Solvent that drips from a parked spray lance returns to the tank by a soft hose, which needs a connection on the tank's upright wall, round a 6 mm hole. The wall is 2 mm stainless sheet under 19 mm of foam; the hose has an 8 mm bore and a plain cuff 15 mm long held by a clip 7 mm wide, and it comes down 91 mm away from the wall and turns toward it with a bend of 40 mm radius. There is no pressure, only drips and some vapour at up to 55 °C. The hose is pushed on late in assembly, when the place is hard to reach, so allow for 50 N sideways on the connection's end; the yearly number is 20.

All that is needed is a spigot long enough to get the hose and its clip clear of the foam.

I take 304 tube of 8 x 1 mm. Its outside fits the hose, and its 6 mm bore continues the hole in the wall without a ledge where solvent would stay. It is sawn square and welded to the outside of the wall.

The length is 50 mm. The foam takes 19 mm and the cuff 15 mm, and the 16 mm between them give room to handle the hose and clip. The hose's bend begins 91 - 40 = 51 mm from the wall, so a longer spigot would run into it.

The end has no barb. Without pressure the clip holds a plain tube well enough, and a smooth end is easier to push a hose on to in a tight place.

Sideways, 50 N x 50 mm on 34 mm³ is 73 N/mm² at the weld, which 304 stands.

The part in CadQuery (millimetres):

```python
"""Holster drain."""

import cadquery as cq

LIQUID_D = 8
THIN_WALL = 1
HOLSTER_DRAIN_L = 50

length = HOLSTER_DRAIN_L
d = LIQUID_D
wall = THIN_WALL

result = (
    cq.Workplane("XY")
    .circle(d / 2)
    .circle(d / 2 - wall)
    .extrude(length)
)
```
